Three drive shafts run down the inside of a robot's forearm, and each ends in one of these couplings, which joins it to a gear pinion. Zero is the bearing plate's face; count toward the motor. The pinion's tail, 18.02 mm in diameter, runs from 4 to 35 mm behind a 20 mm shoulder and stays in the coupling for good. The shaft's end, 19.96 mm with a 3 mm chamfer, fills 37 to 72 mm, where a 45 mm shoulder follows. Both have keys 6 x 6 x 25 mm. The shaft is 0.9 m long and is pushed in blind from the far end; its tip may arrive 8 mm off the axis. From 0 to 37 mm everything lies in a 40 mm hole. Torque 7 N m, 20 at peak, at up to 6,900 rpm. 3,000 a year.

The tip arrives unseen and up to 8 mm off, so the bore must find it. A 6 mm funnel opens the mouth to 32 mm; against the shaft's chamfered nose of 14 mm it catches 9 mm of offset.

The coupling is a sleeve 67 mm long and 36 mm across, 2 mm clear of the hole and 1 mm short of the shaft's shoulder. Its bore is 18 mm for 31 mm, where the sleeve goes warm onto the pinion's tail, then 20 mm, where the shaft slides in and out for service.

One keyway, broached right through with its floor 12.8 mm from the axis, serves both keys. It leaves 5.2 mm of wall. At 20 N m a key sees 2 kN, so plain C45 is enough, turned, bored, broached and honed.

CAD program (CadQuery, mm):

```python
"""Coupling. z runs toward the motor from the sleeve's end on the pinion, which lies 4 mm from the bearing plate's face."""

import cadquery as cq

FOREARM = 1200
LEAD = 0.5  # lead-in chamfers
KEYS = {5: (5, 3, 2.3), 6: (6, 3.5, 2.8), 8: (7, 4, 3.3)}  # DIN 6885 by width: height, depth in the shaft, in the hub

NOSE = -757
PLATE_Y = (378, FOREARM + NOSE)
COUPLING_Y = (PLATE_Y[1] + 4, PLATE_Y[1] + 71)
PINION_TAIL = COUPLING_Y[0] + 31

length = COUPLING_Y[1] - COUPLING_Y[0]
step = PINION_TAIL - COUPLING_Y[0]  # z at which the pinion's bore ends
outside, pinion_bore, motor_bore = 36 / 2, 18 / 2, 20 / 2  # radii
funnel = 6  # it catches its shaft from 9 off the axis
key_width = 6


def hub_keyway(d, width, start, end):
    """The cutter of a keyway on the +x side of a hub's bore."""
    return (
        cq.Workplane("XY", origin=(0, 0, start))
        .box(d / 2 + KEYS[width][2], width, end - start, centered=(False, True, False))
    )


# The (radius, z) outline, up the outside and back down the bore
coupling = (
    cq.Workplane("XZ")
    .polyline([
        (outside - LEAD, 0),
        (outside, LEAD),
        (outside, length - LEAD),
        (outside - LEAD, length),
        (motor_bore + funnel, length),
        (motor_bore, length - funnel),
        (motor_bore, step),
        (pinion_bore + LEAD, step),
        (pinion_bore, step - LEAD),
        (pinion_bore, LEAD),
        (pinion_bore + LEAD, 0),
    ])
    .close()
    .revolve(360, (0, 0, 0), (0, 1, 0))
    .cut(hub_keyway(2 * motor_bore, key_width, 0, length))
)

result = coupling
```
